These parts stand in pairs, one on each side of a 2 mm rib under each of a quadcopter's four arms, so 16,000 are needed a year. With x outward from the craft's centre and z up from the floor, the rib has M3 holes at x = 88 and 141, z = 70.5 mm; the arm's underside is at z = 78 mm; a rubber foot ring 10 mm across is held between the pair at x = 113.5, z = 5 mm; and a light hoop at radius 63 to 64 mm, with lights out to 65.6 mm below z = 60.5, hangs on them through a window 2.4 mm high centred on z = 62. The pair takes 20 N up at the foot and must stop the rib from rolling, and four M3 × 5 motor screws, 5.7 mm from x = 116.5 along the arm and 5.7 mm to either side of the rib's centre plane, must come undone with the pair in place.

Polycarbonate takes a bad landing by flexing, and a flat profile can be routed from 2 mm sheet.

The foot lies within 1 mm of midway between the rib's bolts, so 20 N splits almost evenly between them and bends the leg little. A large window leaves two curved struts.

The top edge bears on the arm from 65.5 to 149 mm. With one plate on each side, that keeps the rib upright. Over the motor screws the edge has a notch 5 mm deep. A screw must drop 3 mm to leave the motor's thread, and its head is 1.65 mm high, so it just comes free.

At the inner end, a nose 2 mm high reaches in to 60.5 mm, which is 2.5 mm past the hoop's inside. The eye at the foot has a radius of 4.5 mm, so the rubber ring stands 0.5 mm proud and touches the floor first.

The part in build123d (millimetres):

```python
"""Leg. x from the craft's centre, y above the floor. Two plates clasp each rib; their noses carry the LED hoop."""

from math import cos, radians, sin
from build123d import *

PLATE = 2
CORNER = 1.1  # least inside radius of a routed outline
M3_HOLE = 3.2
ARM_Z = 78  # underside of the arms
MOTOR_R = 116.5  # from the craft's centre
LEG_HOLES, LEG_HOLE_Z = (88, 141), 70.5
LEG_TOP, LEG_INNER, LEG_OUTER, LEG_UNDER = ARM_Z, 65.5, 149, 65  # both plates bear on the arm, so that the rib can't roll
LEG_RELIEF = (13, 8, 5)  # half widths above and below, and depth, of the notch that lets the motor screws out
LEG_BOW, LEG_KNEE, LEG_HOLLOW = (141, 34), (102, 58), (114.5, 30)
LEG_WINDOW = [(112.5, 62.5), (121, 50), (127.5, 27), (136.5, 46), (140, 62.5)]
FOOT_X, FOOT_D, FOOT_EYE = 113.5, 10, 4.5
NOSE_X, NOSE_Z, NOSE_H = 60.5, 61, 2


def polar(r, angle):
    return r * cos(radians(angle)), r * sin(radians(angle))


def outline(corners):
    """A sketch from corners (x, y, radius)."""
    with BuildSketch() as sketch:
        with BuildLine():
            Polyline([c[:2] for c in corners], close=True)
        make_face()
        for x, y, radius in corners:
            if radius:
                fillet(sketch.vertices().sort_by_distance((x, y, 0))[0], radius)
    return sketch.sketch


def both_sides(half):
    """Corners on the +x side, completed by their mirror images."""
    return half + [(-x, y, r) for x, y, r in reversed(half) if x]


with BuildPart() as leg:
    foot = Vector(FOOT_X, FOOT_D / 2)
    toe, heel = foot + polar(FOOT_EYE, -47), foot + polar(FOOT_EYE, 155)
    with BuildSketch() as sketch:
        with BuildLine():
            Polyline((LEG_OUTER, LEG_HOLE_Z), (LEG_OUTER, LEG_TOP), (LEG_INNER, LEG_TOP), (LEG_INNER, NOSE_Z + NOSE_H), (NOSE_X, NOSE_Z + NOSE_H),
                     (NOSE_X, NOSE_Z), (LEG_INNER + 2, NOSE_Z), (LEG_INNER + 9, LEG_UNDER), (LEG_HOLES[0], LEG_UNDER))
            ThreePointArc((LEG_HOLES[0], LEG_UNDER), LEG_KNEE, LEG_HOLLOW)
            RadiusArc(LEG_HOLLOW, heel, 56)
            ThreePointArc(heel, foot + polar(FOOT_EYE, 235), toe)
            ThreePointArc(toe, LEG_BOW, (LEG_OUTER, LEG_HOLE_Z))
        make_face()
        for corner, radius in (((LEG_OUTER, LEG_TOP), 2), ((LEG_INNER, LEG_TOP), 2), ((LEG_INNER, NOSE_Z + NOSE_H), CORNER), ((NOSE_X, NOSE_Z), 0.8),
                               ((NOSE_X, NOSE_Z + NOSE_H), 0.8), ((LEG_INNER + 2, NOSE_Z), 5), ((LEG_INNER + 9, LEG_UNDER), 8), ((LEG_HOLES[0], LEG_UNDER), 20), (LEG_HOLLOW, 20)):
            fillet(sketch.vertices().sort_by_distance(corner)[0], radius)
    extrude(amount=PLATE)
    wide, narrow, deep = LEG_RELIEF
    relief = both_sides([(wide, PLATE, 0), (wide, 0, 0), (narrow, -deep, 3)])
    extrude(outline([(MOTOR_R + x, LEG_TOP + y, r) for x, y, r in relief]), PLATE, dir=(0, 0, 1), mode=Mode.SUBTRACT)
    with BuildSketch() as window:
        with BuildLine():
            ThreePointArc(*LEG_WINDOW[:3])
            ThreePointArc(*LEG_WINDOW[2:])
            Line(LEG_WINDOW[-1], LEG_WINDOW[0])
        make_face()
        fillet(window.vertices(), 1.8)
    extrude(amount=PLATE, mode=Mode.SUBTRACT)
    with Locations(*[(x, LEG_HOLE_Z, PLATE) for x in LEG_HOLES], (foot.X, foot.Y, PLATE)):
        Hole(M3_HOLE / 2)

result = leg.part
```
